A stretched rubber ring holds the microplates on our shaker's tray. Four of these hold the ring, so 12,000 a year.

Datum is the tray's top face. Each one stands 22 mm from the tray's middle, in a gap between plates that is only 10 mm wide at its narrowest. The ring's cord is 2.1 mm thick when stretched. It must run 4.2 mm above the tray, so that it presses on the plates' flanges, which are 6.1 mm high. It pulls each one inward with up to 20 N and must not climb off when a plate is pushed in.

An M3 countersunk screw, 14 mm long, goes down through it and the 1.2 mm tray, and needs at least 4 mm of thread in the table below. Spills are wiped off with detergent or 70% ethanol.

Everything here is round, so it is turned from 6061-T6 bar, complete in one clamping and cut off.

A diameter of 8 mm leaves 1 mm to the plates on each side in the narrowest gap. A height of 8 mm takes the ring's groove and the countersink one above the other, and leaves 14 - 8 - 1.2 = 4.8 mm of screw for the table's thread.

The groove's middle is 4.2 mm up. It has a round section of 1.5 mm radius, wider than the 2.1 mm cord, so the ring settles at the bottom by itself and no sharp edge cuts it. It is 1.3 mm deep, so more than half of the cord lies inside and the ring does not ride up. 1 mm of wall is left round the 3.4 mm screw hole.

The screw's head sinks into a 90° countersink, so the top is flush and wipes clean. The top edge has a 0.3 mm chamfer.

The part in CadQuery (millimetres):

```python
"""Post."""

import cadquery as cq

POST_D = 8
POST_H = 8
GROOVE_D = 5.4
GROOVE_W = 3
RING_Z = 4.2
CLEAR = {3: 3.4, 4: 4.5, 5: 5.5}  # ISO 273 medium

post = cq.Workplane("XY").circle(POST_D / 2).extrude(POST_H).faces(">Z").edges().chamfer(0.3)

groove = (
    cq.Workplane("XZ")
    .moveTo((GROOVE_D + GROOVE_W) / 2, RING_Z)
    .circle(GROOVE_W / 2)
    .revolve(360, (0, 0, 0), (0, 1, 0))
)
post = post.cut(groove)

post = post.faces(">Z").workplane(origin=(0, 0, POST_H)).cskHole(CLEAR[3], 2 * 3.36, 90)

result = post
```
